Six leads and hoses, under 3 kg together, leave a cable chain at the back of a machine's column, turn over and run down to sockets near its foot; they need a smooth bed that turns them over at no less than 70 mm radius. It starts on the rear face of a level steel bar, 36 mm high, and ends upright 875 mm below the bar's top edge, with its column-side face 14.6 mm forward of the bar's rear face, where a bracket holds it. Two steel side plates, 85 mm apart, will be welded along it, and 240 beds are made each year.

The lines need a continuous curve, so I make the bed from one laser-cut strip of 1.5 mm DC01, 85 mm wide to fit between the side plates, and roll it.

A straight 47 mm tongue overlaps the bar by 32 mm for welding. From there the strip turns over a crown of 96.5 mm inside radius. The lines lie on its outer face, at 98 mm, above their 70 mm limit.

The crown carries on through 194 degrees, 14 past straight down. This leans the 845 mm leg forward and brings the foot back from behind the crown to the bracket. A short knee of 60 mm radius on the column side turns the last 32 mm upright, so that it sits flat on the bracket. The lines can cut across this shallow hollow.

Rolling both curves needs no press tool, and the welded side plates then stiffen the thin strip.

The part in CadQuery (millimetres):

```python
"""Arch floor: the bed for the lines.

The origin is the crown's centre, with x toward the column and z up. The bar's rear face lies at x = 98, its top edge at z = -15.
ARCH_Z, ARCH_FOOT and BAR_Z are heights above the ground.
"""

import math
import cadquery as cq

SKIN = 1.5
ARCH_W = 88
ARCH_R = 96.5
ARCH_Z = 1635
ARCH_LEAN = 14
ARCH_LEG = 845
ARCH_KNEE = 60
ARCH_FOOT = 745
BAR_H = 36
BAR_Z = 1602
LEAN = math.radians(ARCH_LEAN)


def arch_line(r):
    """Points at radius r from the arch's centre: over the crown, down the leaning leg and round the knee."""
    out, down = cq.Vector(-math.cos(LEAN), -math.sin(LEAN)), cq.Vector(math.sin(LEAN), -math.cos(LEAN))
    knee, knee_r = out * (ARCH_R + ARCH_KNEE) + down * ARCH_LEG, ARCH_R + ARCH_KNEE - r
    bend = [knee + cq.Vector(math.cos(a), math.sin(a)) * knee_r for a in (LEAN, LEAN / 2, 0)]
    points = [cq.Vector(r, 0), cq.Vector(0, r), out * r, *bend, cq.Vector(knee.x + knee_r, ARCH_FOOT - ARCH_Z)]
    return [(p.x, p.y) for p in points]


def arch_band(depth):
    inner, outer = (arch_line(r) for r in (ARCH_R, ARCH_R + depth))
    return (
        cq.Workplane("XZ")
        .moveTo(*inner[0])
        .threePointArc(inner[1], inner[2])
        .lineTo(*inner[3])
        .threePointArc(inner[4], inner[5])
        .lineTo(*inner[6])
        .lineTo(*outer[6])
        .lineTo(*outer[5])
        .threePointArc(outer[4], outer[3])
        .lineTo(*outer[2])
        .threePointArc(outer[1], outer[0])
        .close()
    )


half = ARCH_W / 2 - SKIN
tongue_z = BAR_Z - BAR_H / 2 + 4 - ARCH_Z

# tongue, welded to the arch bar
tongue = cq.Workplane("XY", origin=(ARCH_R, 0, tongue_z)).box(SKIN, 2 * half, -tongue_z, centered=(False, True, False))

result = arch_band(SKIN).extrude(half, both=True).union(tongue)
```
